A toothed belt in a small positioning axis returns round an idler, and this part carries that idler above an aluminium plate. The idler is 13 mm wide, its lower face must run 12 mm above the plate, and the belt's middle lies at 18.5 mm. It turns on two bearings with a 4 mm bore, flush with its faces; their inner rings are 5.6 mm outside, and everything beyond that diameter rotates. One M4 screw passes down through the bearings into a thread in the plate and clamps the stack. The belt's two runs together pull sideways with up to 100 N. The place is dry and indoors, and 200 are needed a year.

The post has to stand firm on the plate, yet touch only a 5.6 mm ring at the top. So it is a 12 mm cylinder whose last 4 mm taper to 5.6. The taper stays below the idler's face, and nothing that turns can rub on it.

The belt's pull tips the stack with 100 × 18.5 = 1,850 N mm. About the edge of a 12 mm foot, the screw must hold that with 1,850 / 6 = 310 N, which is little for an M4. A foot as narrow as the ring would need more than twice as much.

The bore is 4.2 mm, so the screw passes freely and the post is held by clamping alone. Friction must therefore keep it from sliding: at a coefficient of 0.15 that takes 100 / 0.15 = 670 N, more than the tipping does. An M4 tightened to 1.2 N m gives about 1,500 N, so it holds both. All surfaces are round about one axis, so it is turned from bar and faced to length, 12 mm. I use 303 because it cuts cleanly and doesn't rust.

The model, in OpenSCAD:

```openscad
// Idler post.

$fn = 96;

IDLER_W = 13;
INNER_RING = 5.6;
SPACER_BORE = 4.2;
DECK_TOP = 174;
X_BELT_Z = 192.5;
IDLER_POST_D = 12;
IDLER_POST_NOSE = 4;
IDLER_POST_H = X_BELT_Z - IDLER_W / 2 - DECK_TOP;

bore = SPACER_BORE / 2;
nose = INNER_RING / 2;

// Revolves an outline of (radius, z) about Z.
module turned(points) {
    rotate_extrude() polygon(points);
}

turned([
    [bore, 0],
    [IDLER_POST_D / 2, 0],
    [IDLER_POST_D / 2, IDLER_POST_H - IDLER_POST_NOSE],
    [nose, IDLER_POST_H],
    [bore, IDLER_POST_H]
]);
```
